- This conductor takes the 400 V neutral of an oil-filled transformer out through the cover. Heights count from the cover's top.
- Below, a porcelain insulator has a 14 mm bore and a hexagonal recess, 20 across flats, from -28 up to its floor at -22. The stem must pull up on that floor and must not turn.
- A 5 mm copper tab with a 13.5 mm hole is clamped to the stem from below, its upper face at -34, by an M12 washer and two 6 mm nuts.
- Above, a rubber ring of 12 mm bore seals round it from 44 to 49. A porcelain cap with a 13.5 mm bore ends at 70.
- Over the cap come 25.5 mm of M12 nuts and washers, which also clamp the network's cable lug between them.
- It is rated for 250 A, and must bear 9 kA for 2 s in a short to neutral.
- Hot oil below, rain above. 600 a year.

The stem has to conduct, seal and resist the spanner in one piece, so I turn it from copper with a hexagonal collar and tin it.

- **Collar:** 19 across flats and 12 high, from -34 to -22. Half of it sits in the recess. Its corners measure 21.9 mm, so it cannot turn between flats 20 apart. Its lower face is the contact for the tab.
- **Shank:** 12 mm and plain where the rubber grips. The upper thread starts at 64, because oil would creep along a thread under the seal.
- **Ends:** the top at 127 stands 31.5 mm above the nuts, so there is room to clamp the cable lug among them. The bottom at -58 passes the lower nuts by 4.5 mm.
- **Current:** the thread's core has 76 mm², so 250 A gives 3.3 A/mm². In the short it carries 118 A/mm² and gains about 0.030 x 118² x 2 / 3.45 = 240 K if no heat escapes. That is hot and needs a test. Brass, with nearly four times the resistance, would be far worse.

CAD program (OpenSCAD, mm):

```openscad
// Neutral stem.

$fn = 96;

COVER_T = 6;
// bushing 1/250
m = 12;
collar = 19;
stem_top = 127;
stem_end = 58;
CUSHION_T = 2;
INNER_H = 20;
COLLAR_H = 12;
COLLAR_IN = 6;
INNER_TOP = -COVER_T - CUSHION_T;
COLLAR_Z = INNER_TOP - INNER_H + COLLAR_IN - COLLAR_H;
LEAD_IN = 1.3;

module stem() {
    rotate_extrude()
        polygon([
            [0, -stem_end],
            [m / 2 - LEAD_IN, -stem_end],
            [m / 2, -stem_end + LEAD_IN],
            [m / 2, stem_top - LEAD_IN],
            [m / 2 - LEAD_IN, stem_top],
            [0, stem_top]
        ]);

    // collar is the size across flats
    translate([0, 0, COLLAR_Z])
        cylinder(d = collar / cos(30), h = COLLAR_H, $fn = 6);
}

stem();
```
